This is the long edge of a games table's top: players lean on it and keep their chips in it. We need 10,000 a year.

Measure from the top edge of the apron below, at its outer face. The apron is 15 mm thick and 1207 mm long. Its top edge has four holes for 6 x 30 mm dowels, 20 mm deep and midway through its thickness, 100 and 540 mm to either side of the middle of its length. A second support wall carries the rail from 66 to 74 mm inward. At 74 mm the rail ends against the opening for a loose playing board, 1059 mm long, whose surface lies 18 mm above the apron. End rails 77 mm wide meet this one at both ends, along 45 degree lines from the opening's corners.

The rail holds at least 100 chips, 39 mm across and 3.3 mm thick, easy to pick up and clear of the board. A leaning player puts 500 N on it through a palm about 100 mm wide. It is used indoors, in full view, under bare forearms.

The rail must finish level with the board, so it is 18 mm MDF, 77 mm wide and mitred at both ends. MDF routs cleanly and takes black paint without edging.

The chips stand on edge in two trays, each 200 mm long. Less the 8 mm rounded ends, 184 mm of floor takes 55 chips, 110 in all. The 20.5 mm radius leaves the chip 1 mm of room, and a ball-nosed cutter reaches all of it. At 10 mm deep, 29 mm of each chip stands proud to grip.

That leaves 8 mm under the tray. A palm rests on the two lips, 250 N each, and over the 51 mm between supports this bends the floor with about 1.7 Nm, or 1.6 MPa over 100 mm. An elbow on an empty tray's floor is far worse and needs a test. So is a palm on a row of chips: all 500 N then lands on the middle of the floor, 20.5 mm from one support and 30.5 mm from the other. That makes 6.1 Nm, or 6 MPa over 100 mm, and MDF is sure of only about 20 MPa. Trays 14 mm deep would be too weak for this: their floor, 4 mm thick, would see 23 MPa.

The top outer edge has a 6 mm radius for forearms, the lower one 4 mm. Four 6 mm dowel holes, 12 mm deep, sit over the apron's middle and clear of the trays.

The model, in FreeCAD:

```python
"""Long rail.

y = 0 is the rail's outer edge, 3 mm outside the apron's outer face, and y runs inward.
z = 0 is the rail's underside, on the apron's top edge.
"""

import FreeCAD as App
import Part
from FreeCAD import Vector

LENGTH = 1213
RAIL_W, RAIL_T, OVERHANG = 77, 18, 3
NOSE_R, UNDER_R = 6, 4
TRAY_L, TRAY_DEPTH, TRAY_R, TRAY_END_R, TRAY_X = 200, 10, 20.5, 8, 250
DOWEL_D = 6
DOWEL_IN_RAIL = 12
LONG_DOWELS = (-540, -100, 100, 540)
APRON_T = 15
DOWEL_IN = OVERHANG + APRON_T / 2


def outer_edges(shape, z):
    """Edges that run along the rail at y = 0 and height z."""
    return [
        e for e in shape.Edges
        if all(abs(v.Y) < 1e-5 and abs(v.Z - z) < 1e-5 for v in e.Vertexes)
    ]


trough = Part.makeCylinder(TRAY_R, TRAY_L, Vector(-TRAY_L / 2, 0, 0), Vector(1, 0, 0))
trough = trough.makeFillet(
    TRAY_END_R, [e for e in trough.Edges if isinstance(e.Curve, Part.Circle)]
)

# plan of the rail, mitred at both ends
plan = Part.Face(Part.makePolygon([
    Vector(-LENGTH / 2, 0, 0),
    Vector(LENGTH / 2, 0, 0),
    Vector(LENGTH / 2 - RAIL_W, RAIL_W, 0),
    Vector(-LENGTH / 2 + RAIL_W, RAIL_W, 0),
    Vector(-LENGTH / 2, 0, 0),
])).extrude(Vector(0, 0, RAIL_T))

part = Part.makeBox(LENGTH, RAIL_W, RAIL_T, Vector(-LENGTH / 2, 0, 0))
part = part.makeFillet(NOSE_R, outer_edges(part, RAIL_T))
part = part.makeFillet(UNDER_R, outer_edges(part, 0))
part = part.common(plan)

for x in (-TRAY_X, TRAY_X):
    part = part.cut(trough.translated(Vector(x, RAIL_W / 2, RAIL_T - TRAY_DEPTH + TRAY_R)))

for x in LONG_DOWELS:
    part = part.cut(Part.makeCylinder(DOWEL_D / 2, DOWEL_IN_RAIL, Vector(x, DOWEL_IN, 0)))

result = part.removeSplitter()
Part.show(result)
```
